Where a robot's arm leaves its chest, a gap shows the drive inside. It is to be closed by a trim ring that turns with the arm. Count: each robot has two such places; state your own number of pieces for each. 200 places a year.

Distances run outward from the drive's output face, along its axis.

- The arm's bracket has a round boss, 58 mm across, from 0 to 17.2 mm. A wider wall follows it.
- M3 threads, 6 mm deep, enter the boss from above and below at 12 mm.
- The chest's outer skin is at 2.7 mm. It stands still and has a 74 mm hole round the axis.
- The arm turns ±170°, and nothing may rub.
- The ring must go on and come off while the arm stays bolted to the drive.
- Children's fingers will find it, so no sharp outer edge.

With the arm bolted on, the boss is shut in at both ends, so the ring has to be split. I make it as two identical halves, four for a robot. Each is held by one M3 screw, and a 1.2 mm gap between them lets each half seat on the boss.

The bore is 58.2 mm for the 58 mm boss. The outside is 78 mm, so it overlaps the chest's 74 mm hole by 2 mm all round. It starts at 3.5 mm, 0.8 mm off the skin, and ends at 16.7 mm, 0.5 mm short of the wall. Only a 2 mm rim comes near the chest, because the face inside it is set back 3 mm.

The screw's head sits in a 6 mm well over 3 mm of material, below the surface. Fingers reach the outer edges toward the arm, toward the chest, along the split and round the well's mouth. Left square they would be sharp, so all of them are rounded by 0.5 mm. The well reaches to 15 mm and its rounding to 15.5 mm; the rounding toward the arm starts at 16.2 mm. A 1.5 mm chamfer there would start at 15.2 mm and leave no room for the well's. Nothing loads the part but fingers, so PA12 sintered from powder and painted to match the other covers is enough.

The part in CadQuery (millimetres):

```python
"""Shoulder collar. One half of the collar on the shoulder bracket, along x from the pitch module's output face."""

import cadquery as cq

CLEAR = {2: 2.4, 2.5: 2.9, 3: 3.4, 4: 4.5, 5: 5.5, 6: 6.6, 8: 9}
WAVE17_REAR = 73.3
STUD_FLOOR = 3
COLLAR = (78, 154.8, 168)  # the split collar between chest and shoulder
SIDE_X = 78

SHOULDER_FACE = SIDE_X + WAVE17_REAR

start, end, bore = COLLAR[1] - SHOULDER_FACE, COLLAR[2] - SHOULDER_FACE, 58.2
outer_r, lip_r = COLLAR[0] / 2, COLLAR[0] / 2 - 2

upper_half = cq.Workplane("XY", origin=(0, 0, 0.6)).box(100, 100, 50, centered=(True, True, False))
screw_hole = cq.Workplane("XY", origin=(12, 0, 0)).circle(CLEAR[3] / 2).extrude(40)
head_hole = cq.Workplane("XY", origin=(12, 0, bore / 2 + STUD_FLOOR)).circle(6 / 2).extrude(20)

result = (
    cq.Workplane("XY")
    .polyline([
        (start, lip_r),
        (start, outer_r),
        (end, outer_r),
        (end, bore / 2),
        (start + 3, bore / 2),
        (start + 3, lip_r),
    ])
    .close()
    .revolve(360, (0, 0, 0), (1, 0, 0))
    .intersect(upper_half)
    .cut(screw_hole)
    .cut(head_hole)
    .faces(cq.selectors.AreaNthSelector(-1))
    .edges()
    .fillet(0.5)  # fingers reach every edge of the outer face
)
```
